- The only gear wheel on an impact drill's spindle. It also makes the blows, together with a fixed ratchet behind it.
- Datum: the wheel's front face, against a spindle shoulder. A circlip holds the rear, 8.5 mm behind; its ears sweep 16.2 mm diameter and it is 1 mm thick.
- Spindle seat: an undercut of 9.6 mm diameter for the first 1.1 mm, then 10.02 mm up to 5.5 mm behind the datum, then 9.98. A 4 mm ball sits half sunk in it, centred 5.5 mm behind the datum.
- Pinion: 5 teeth, left-hand helix of 20 degrees, normal module 0.8, profile shift +0.7, centres 24.26 mm apart. Ratio 10.4:1.
- Fixed ratchet: 16 ramps, 0.7 mm high, between radii 9 and 12.7 mm. They rise from a plane 12.5 mm behind the datum.
- The spindle slides back 1.8 mm until the ramps seat fully.
- Loads: 10 N m in a jam, 200 N of feed.
- The housing leaves 46 mm diameter. Runs in grease.
- 200,000 a year.

The ratio asks for 52 teeth, right-handed. The centre distance is the standard one, so the wheel takes a shift of -0.7 to match the pinion. It comes out 44.75 mm across, inside the 46 mm.

I press and sinter the blank in steel with ramps and keyway in it, as all of these lie along one axis. The helical teeth are hobbed afterwards. Then the wheel is hardened, and the bore is ground to 10 mm for a 0.02 mm press fit.

The keyway is a half-round groove of 2.05 mm radius through the whole width, so the wheel can slide over the ball. If the ball took the whole jam alone, it would carry 10 N m / 5 mm = 2,000 N, or 160 MPa in shear.

The ramps stand on a ring 1.5 mm proud of the rear face. The ring's inner radius of about 8.6 mm clears the circlip's ears at 8.1 mm. Their tops lie 10.7 mm behind the datum, so a slide of 1.8 mm brings them to the ratchet's base plane.

The part in CadQuery (millimetres):

```python
"""Gear."""

import math
import cadquery as cq

MODULE = 0.8
HELIX = 20
GEAR_TEETH = 52
SHIFT = 0.7
BACKLASH = 0.05
FACE_MODULE = MODULE / math.cos(math.radians(HELIX))
GEAR_TIP = FACE_MODULE * GEAR_TEETH / 2 + MODULE * (1 - SHIFT)
SEAT_D = 10
GEAR_W = 8.5
KEY_BALL = 4
RATCHET_TEETH = 16
RATCHET_IN = 9
RATCHET_OUT = 13
RATCHET_LIFT = 0.7
RATCHET_STEP = 1.5


def tan(degrees):
    return math.tan(math.radians(degrees))


def turned(profile):
    """A profile of (radius, z) revolved about z."""
    return cq.Workplane("XZ").polyline(profile).close().revolve(360, (0, 0), (0, 1))


def gear_outline(teeth, shift, tip):
    """The cross section of helical involute teeth of 20 degrees, one of them on +x."""
    pitch = FACE_MODULE * teeth / 2
    base, root = pitch / math.hypot(1, tan(20) * FACE_MODULE / MODULE), pitch - MODULE * (1.25 - shift)
    involute = lambda r: math.tan(a := math.acos(min(base / r, 1))) - a
    half = lambda r: (FACE_MODULE * (math.pi / 2 + 2 * shift * tan(20)) - BACKLASH) / (2 * pitch) + involute(pitch) - involute(r)
    at = lambda r, a: (r * math.cos(a), r * math.sin(a))
    radii, step = [base + (tip - base) * (k / 5) ** 1.5 for k in range(6)], 2 * math.pi / teeth
    section = cq.Workplane("XY").moveTo(*at(base, -half(base)))
    for a in (k * step for k in range(teeth)):
        rise, fall = ([at(r, a + way * half(r)) for r in radii] for way in (-1, 1))
        section = (
            section.spline(rise[1:], includeCurrent=True)
            .lineTo(*fall[-1])
            .spline(fall[-2::-1], includeCurrent=True)
            .threePointArc(at(root, a + step / 2), at(base, a + step - half(base)))
        )
    return section.close()


def lead(teeth):
    return math.pi * FACE_MODULE * teeth / tan(HELIX)


def helical(teeth, shift, tip, start, end, hand):
    """Teeth from z = start to end; hand is 1 for right and -1 for left."""
    twist = hand * 360 / lead(teeth)
    return (
        gear_outline(teeth, shift, tip)
        .twistExtrude(end - start, twist * (end - start))
        .rotate((0, 0, 0), (0, 0, 1), twist * start)
        .translate((0, 0, start))
    )


def ratchet_teeth():
    """A ring of ramps on z = 0; each climbs over two thirds of its pitch."""
    ramp = [(-7, -0.3), (-7, 0), (8, RATCHET_LIFT), (9.5, RATCHET_LIFT), (12.5, 0), (12.5, -0.3)]  # degrees, height
    ends = [
        cq.Wire.makePolygon([cq.Vector(r, r * tan(a), h) for a, h in ramp], close=True)
        for r in (RATCHET_IN - 1, RATCHET_OUT + 1)
    ]
    tooth = cq.Workplane(obj=cq.Solid.makeLoft(ends, True)).intersect(
        turned([(RATCHET_IN, -0.3), (RATCHET_OUT - 0.3, -0.3), (RATCHET_OUT - 0.5, 1), (RATCHET_IN + 0.2, 1)])
    )
    return cq.Workplane("XY").polarArray(0, 0, 360, RATCHET_TEETH).eachpoint(lambda loc: tooth.val().moved(loc))


stock = 0
hobbed = True

if hobbed:
    gear = helical(GEAR_TEETH, -SHIFT, GEAR_TIP, 0, GEAR_W, 1)
else:
    gear = cq.Workplane("XY").circle(GEAR_TIP).extrude(GEAR_W)

bore = (
    cq.Workplane("XY")
    .circle(SEAT_D / 2 - stock)
    .extrude(GEAR_W)
    .moveTo(-SEAT_D / 2, 0)
    .circle(KEY_BALL / 2 + 0.05)  # keyway for the ball
    .extrude(GEAR_W)
)
collar = turned([
    (RATCHET_IN - 0.4, GEAR_W),
    (RATCHET_OUT + 0.2, GEAR_W),
    (RATCHET_OUT, GEAR_W + RATCHET_STEP),
    (RATCHET_IN - 0.2, GEAR_W + RATCHET_STEP),
])

result = (
    gear.cut(bore)
    .union(collar)
    .union(ratchet_teeth().translate((0, 0, GEAR_W + RATCHET_STEP)))
)
```
